Each of a drone's two batteries drops into its bay and must be caught there, then freed by a thumb; that takes 4,000 of these parts a year, outdoors. Measured from a fixed 6 mm cross pin, with y toward the battery and z up, the battery has a ledge 14 mm wide whose edge is at y = 3.5, z = 79, and whose top slopes down toward the battery by 8°; the part moves in a pocket that is open above z = 51. At its floor, z = −11, the pocket is 18.4 mm wide, with walls at y = −16.5 and 6.3; all its walls lean outward by 0.6°, so the rear one stands at y = 6.9 where z = 49. A spring of 8 mm outside diameter, 18 N shut and 28 N open, pushes from the front wall at z = 37, and when the aircraft stands on its batteries each ledge pushes up with about 160 N.

A pawl in PA6-GF30 is stiff, does not rust and needs no finish. It is 18 mm wide, with a 3 mm web and a rim of about 2.4 mm, or about 3 mm round the pin. Only the nose, about 5 mm, and the spring's peg, 5.6 mm, are thicker; a small void there does no harm, since 160 N bends the nose's root, 18 × 4 mm, with only 160 × 2.6 / (18 × 4² / 6) = 9 MPa.

In front of the pin, the stem's 4 mm alone would leave a wall of only 0.9 mm, and 0.7 mm at its ends. The hub therefore reaches 6 mm forward, as it does rearward, over the full width; that leaves 2.9 mm, and 2.7 mm at the ends, and clears the pocket's front wall by 10 mm.

Its nose reaches 4.3 mm over the ledge with 0.5 mm of play, and its underside has the same 8° slope. That slope matters. A straight upward push about 5.6 mm behind the pin would swing the pawl open; the slope adds a sideways part that acts 79 mm up and is worth 79 × sin 8° = 11 mm the other way. Load therefore draws it shut.

The thumb presses the head near z = 98 and needs 18 × 37 / 98 = 7 N at first and 11 N at the end. Opening by 5° moves the nose by 7 mm, clear of the ledge. The pawl's back meets the rear wall when shut. A 5.6 mm peg centres the spring and stops the pawl when open.

CAD program (FreeCAD, mm):

```python
"""Battery latch. A pawl over the pack's ledge, drawn about its pin. The ledge's slope draws it shut under load; its back stops it shut, and the spring's peg open."""

import math
import FreeCAD as App
import Part
from FreeCAD import Vector

WALL = 2.4  # of the mouldings
FRAME_Z = 150
CROSS_Y = 72
CROSS_W = 26
CROSS_H = 71.6
CROSS_TOP = FRAME_Z + CROSS_H / 2
ROOF_T = 1.5
PACK_Y = 165
PACK_LONG = 77
SHELF_Z = 202
CASE_H = 292
PACK_DRAFT = 0.6
CATCH_OUT = 5
CATCH_HOOK = 8
GUIDE_PLAY = 0.3
CENTRE_POST_TOP = 264
PAWL_AT = (79.5, 213)
PAWL_W = 18
PAWL_PIN = (6, 65)
PAWL_OPEN = 5
PAWL_HUB_R, PAWL_STEM, PAWL_HEAD, PAWL_TOP, PAWL_BITE, PAWL_PLAY = 6, 10, 13, 311, 4.3, 0.5
PAWL_SPRING, PAWL_SPRING_Z, PAWL_PEG_D = (8, 0.9, 5, 18.5), 250, 5.6  # outside, wire, coils and free length: 18 N shut and 28 N open


def sin(angle):
    return math.sin(math.radians(angle))


def tan(angle):
    return math.tan(math.radians(angle))


def inset(points, by):
    """The polygon with each side moved inward."""
    ps = [Vector(*p) for p in points]
    turn = math.copysign(1, sum(a.cross(b).z for a, b in zip(ps, ps[1:] + ps[:1])))
    normals = [Vector(0, 0, turn).cross((b - a).normalize()) for a, b in zip(ps, ps[1:] + ps[:1])]
    moved = [p + (m + n) * (by / (1 + m.dot(n))) for p, m, n in zip(ps, normals[-1:] + normals, normals)]
    return [(p.x, p.y) for p in moved]


def outline(points, radii, x):
    """A polygon of (y, z) points at x, its corners rounded by one radius each."""
    ps, corners, edges = [Vector(x, *p) for p in points], [], []
    for before, p, after, r in zip(ps[-1:] + ps, ps, ps[1:] + ps[:1], radii):
        a, b = (before - p).normalize(), (after - p).normalize()
        half = a.getAngle(b) / 2
        if r:
            reach = r / math.tan(half)
            corners.append((p + a * reach, p + (a + b).normalize() * (r / math.sin(half) - r), p + b * reach))
        else:
            corners.append((p, p, p))
    for (start, middle, end), following, r in zip(corners, corners[1:] + corners[:1], radii):
        if r:
            edges.append(Part.Arc(start, middle, end).toShape())
        edges.append(Part.LineSegment(end, following[0]).toShape())
    return Part.Wire(edges)


def tapered(points, x0, x1, radii, draft):
    """A ruled loft from x0 that narrows toward x1; its flat sides are true planes."""
    narrowed = inset(points, abs(x1 - x0) * tan(draft))
    loft = Part.makeLoft([outline(points, radii, x0), outline(narrowed, radii, x1)], True, True)
    shell = Part.Shell([Part.Face(face.OuterWire) if face.findPlane() else face for face in loft.Faces])
    shell.sewShape()
    return Part.Solid(shell)


GUIDE_Z = CROSS_TOP + ROOF_T
DECK_H = SHELF_Z - GUIDE_Z
PACK_TAPER = (CASE_H - GUIDE_Z) * tan(PACK_DRAFT) - GUIDE_PLAY  # how far the foot of the pocket's moulding stands inside the battery's top outline
POST_FRONT, POST_REAR = 1 - CROSS_W / 2, PACK_Y - PACK_LONG - CROSS_Y + PACK_TAPER
PAWL_POCKET = (POST_FRONT + 3, POST_REAR - 3)
PAWL_PIVOT = (PAWL_AT[0] - CROSS_Y, PAWL_AT[1] - GUIDE_Z)


def pocket_wall(side, z):
    """The y of a pawl pocket's drafted front (-1) or rear (1) wall, at a height z over the foot of the pocket's moulding, which lies 25.7 below the pawl's pin."""
    return PAWL_POCKET[side > 0] + side * (z - DECK_H) * tan(PACK_DRAFT)


SPRING_UP = PAWL_SPRING_Z - PAWL_AT[1]
SPRING_ENDS = (pocket_wall(-1, PAWL_SPRING_Z - GUIDE_Z - PAWL_SPRING[0] / 2) - PAWL_PIVOT[0], PAWL_HUB_R - PAWL_STEM)  # from the pawl's pin

rest = CENTRE_POST_TOP - PAWL_AT[1] - 2
back, front, top = pocket_wall(1, rest + PAWL_PIVOT[1]) - PAWL_PIVOT[0], SPRING_ENDS[1], PAWL_TOP - PAWL_AT[1]
ledge, under = PACK_Y - PACK_LONG - CATCH_OUT - PAWL_AT[0], CASE_H + PAWL_PLAY - PAWL_AT[1]
throat, tip = ledge - PAWL_PLAY, (ledge + PAWL_BITE, under - PAWL_BITE * tan(CATCH_HOOK))
# The hub stands forward of the stem, so that the bore keeps its wall there
side = [(-PAWL_HUB_R, -PAWL_HUB_R), (PAWL_HUB_R, -PAWL_HUB_R), (PAWL_HUB_R, rest - 8), (back, rest), (throat, rest + 14), (throat, under), (ledge, under), tip, (tip[0], tip[1] + 3), (throat, top),
        (-PAWL_HEAD, top), (-PAWL_HEAD, under - 4), (front, rest - 4), (front, PAWL_HUB_R), (-PAWL_HUB_R, 2)]
hollow = [(front + WALL, PAWL_HUB_R), (PAWL_HUB_R - WALL, PAWL_HUB_R), (PAWL_HUB_R - WALL, rest), (throat - WALL, rest + 13), (throat - WALL, under + 1), (throat, under + 4), (throat - 2, top - WALL),
          (WALL - PAWL_HEAD, top - WALL), (WALL - PAWL_HEAD, under - 3), (front + WALL, rest - 3)]
peg = front - SPRING_ENDS[0] - (SPRING_UP + PAWL_PEG_D / 2) * sin(PAWL_OPEN)

halves, bores = [], []
for s in (-1, 1):
    half = tapered(side, 0, s * PAWL_W / 2, [5.2, 5.2, 0, 0, 0, 0, 0, 0, 0, 4, 8, 6, 0, 0, 0], PACK_DRAFT)
    halves.append(half.cut(tapered(hollow, s * 1.5, s * (PAWL_W / 2 + 1), [1, 1, 0, 0, 0, 0, 2, 5, 4, 0], -PACK_DRAFT)))
    bore_r = (PAWL_PIN[0] + 0.15) / 2
    bores.append(Part.makeCone(bore_r, bore_r + PAWL_W * tan(PACK_DRAFT), PAWL_W, Vector(0, 0, 0), Vector(s, 0, 0)))
pawl = halves[0].fuse(halves[1])
pawl = pawl.fuse(Part.makeCylinder(PAWL_PEG_D / 2, peg + 1, Vector(0, front + 1, SPRING_UP), Vector(0, -1, 0)))
for bore in bores:
    pawl = pawl.cut(bore)

result = pawl
Part.show(result)
```
